- The part switches gas in a six-port valve: it joins neighbouring ports in pairs, and a 60° turn joins the other pairs.
- Datum: the valve's axis.
- Stator above: six 1 mm holes on a 3 mm radius, 60° apart, in a flat lapped steel land 8.4 mm in diameter.
- Housing: 16.05 mm bore. There is 6 mm between the stator's land and the button below.
- Shaft below: a 3 mm button on the axis presses with 110 N. Three 2.5 mm pins on a 5.6 mm radius, 120° apart, reach 2.5 mm into this part and turn it. At each end of the turn, each pin stands midway between two ports.
- It must stay flat on the stator when the shaft leans slightly.
- Helium at up to 3.5 bar with traces of solvent and water; up to 300 °C; no lubricant.
- Yearly need: 500.

Dry sliding at 300 °C rules out PTFE, which creeps under load, and most other plastics. Polyimide holds its shape and seals on lapped steel.

The disc is turned to 15.7 × 6 mm, loose in the bore so that it can lie flat on the stator. Three straight grooves each span two ports. They are 1 mm wide, one cutter's width, and 0.8 mm deep, so their 0.8 mm² matches a 1 mm hole. Neighbouring grooves keep 2 mm of land between them.

The land less its grooves is 44 mm², so 110 N gives 2.5 MPa against 0.35 MPa of gas. The seal face is skimmed last, after the grooves are milled.

The drive holes are 2.7 mm, with 0.2 mm of play on the pins, when cold, to let the disc tilt. They start at a radius of 4.25 mm, just outside the land. Holes of 2.6 mm would be too tight when hot: polyimide grows by about 50 × 10⁻⁶ per K and steel by 16 × 10⁻⁶, so at 300 °C the circle of holes outgrows that of the pins by 5.6 × 34 × 10⁻⁶ × 280 = 0.053 mm in radius. Of their 0.063 mm of hot play on each side only 0.01 mm would be left, and the disc could bind on the pins and lean with the shaft. At 2.7 mm the hot play is 0.113 mm a side, of which 0.06 mm is left. When cold, the disc can lag the pins by 0.1 mm, which sets a groove only 0.1 × 3 / 5.6 = 0.05 mm off its 1 mm hole. At a friction of 0.3 the torque is 110 × 0.3 × 2.8 = 92 N mm, so each pin pushes with 92 / (3 × 5.6) = 5.5 N if they share it.

CAD program (CadQuery, mm):

```python
"""Valve rotor."""

from math import cos, radians
import cadquery as cq

PORT_R = 3
GROOVE_W = 1
GROOVE_H = 0.8
ROTOR_D = 15.7
ROTOR_H = 6
DRIVE_PINS_R = 5.6
TURN = 60
DRIVE_HOLE = 2.7  # for 2.5 mm pins: the disc outgrows their circle when hot

rotor = (
    cq.Workplane("XY")
    .circle(ROTOR_D / 2)
    .extrude(ROTOR_H)
    .faces(">Z")
    .workplane()
    .polarArray(PORT_R * cos(radians(TURN / 2)), 90, 360, 3)
    .slot2D(PORT_R + GROOVE_W, GROOVE_W, 90)
    .cutBlind(-GROOVE_H)
    .faces(">Z")
    .workplane()
    .polarArray(DRIVE_PINS_R, 30, 360, 3)
    .hole(DRIVE_HOLE)
)

result = rotor
```
